- Front bearing plate of a pressure gauge's movement. Origin: pointer axis, y up; mm.
- Journals of 1.95 at (0, 0) and (−9.10, 1.93). They carry meshing gears, so their distance matters most.
- Rests on posts at (±8.2, 10.4) and (5, −3.5), held by 2.2 tapping screws. Pegs of 1.4 at (−4.4, 7.9) and (6.5, 2) locate it.
- Holds down a socket, 6.3 across, at (0, 9.5); air pushes it outward with 31 N.
- Must keep a loose wire link from lifting out. The link runs from (−10.8, −3.2) to (−12.1, 2.4) at zero, 0.2 below the plate.
- A lens skirt surrounds it, inner faces at ±13.2 in x and y. Its top wall springs in 0.4 while it is fitted.
- Dry air; 100,000 a year.

Gear centres come first: both 1.98 mm bearings are drilled and reamed in one jig, after blanking. The other holes only need clearance, 2.4 mm for the screws and 1.5 for the pegs, so they are pierced with the outline in one stroke.

Brass C260, 0.8 mm thick, makes a good bearing for thin journals. The socket's 31 N lands between the two upper screws, 16.4 mm apart. Counting only a strip as wide as the socket, that bends it at about 160 MPa, and the rest of the plate helps.

The outline is a 21.2 × 19 mm rectangle with rounded corners. A tab on the left reaches x −12.6 and covers most of the link, so the link needs no fastening of its own. The top edge would stand at 12.8, almost touching the skirt as it springs in, so it is hollowed by 0.3 mm in the middle.

CAD program (CadQuery, mm):

```python
"""Bridge."""

import math

import cadquery as cq

SCREWS = [(-8.2, 10.4), (8.2, 10.4), (5, -3.5)]
PEGS = [(-4.4, 7.9), (6.5, 2)]
PEG_D = 1.4
MODULE = 0.3
PINION_TEETH = 8
SECTOR_TEETH = 54
ARBOR_ANGLE = 168
SHAFT_HOLE = 1.98
BRIDGE_T = 0.8
BRIDGE_HOLLOW_Y, BRIDGE_HOLLOW_R = 12.5, 80  # in its top edge, where the lens's skirt springs in
MESH = MODULE * (PINION_TEETH + SECTOR_TEETH) / 2
SECTOR_AT = (
    MESH * math.cos(math.radians(ARBOR_ANGLE)),
    MESH * math.sin(math.radians(ARBOR_ANGLE)),
)
BEARINGS = [(0, 0), SECTOR_AT]

plate = (
    cq.Workplane("XY", origin=(0, 3.3, 0))
    .box(21.2, 19, BRIDGE_T, centered=(True, True, False))
    .edges("|Z")
    .fillet(2)
)
hollow = (
    cq.Workplane("XY")
    .center(0, BRIDGE_HOLLOW_Y + BRIDGE_HOLLOW_R)
    .circle(BRIDGE_HOLLOW_R)
    .extrude(BRIDGE_T)
)
# keeps the link in
tab = (
    cq.Workplane("XY", origin=(-10.6, 0.1, 0))
    .box(4, 6.2, BRIDGE_T, centered=(True, True, False))
    .edges("|Z")
    .fillet(1)
)
holes = (
    cq.Workplane("XY")
    .pushPoints(SCREWS)
    .circle(2.4 / 2)
    .pushPoints(PEGS)
    .circle((PEG_D + 0.1) / 2)
    .pushPoints(BEARINGS)
    .circle(SHAFT_HOLE / 2)
    .extrude(BRIDGE_T)
)

bridge = (
    plate.cut(hollow)
    .union(tab)
    .edges("|Z")
    .edges(cq.selectors.BoxSelector((-11, -4, -1), (-10, 4, BRIDGE_T + 1)))
    .fillet(0.5)
    .cut(holes)
)

result = bridge
```
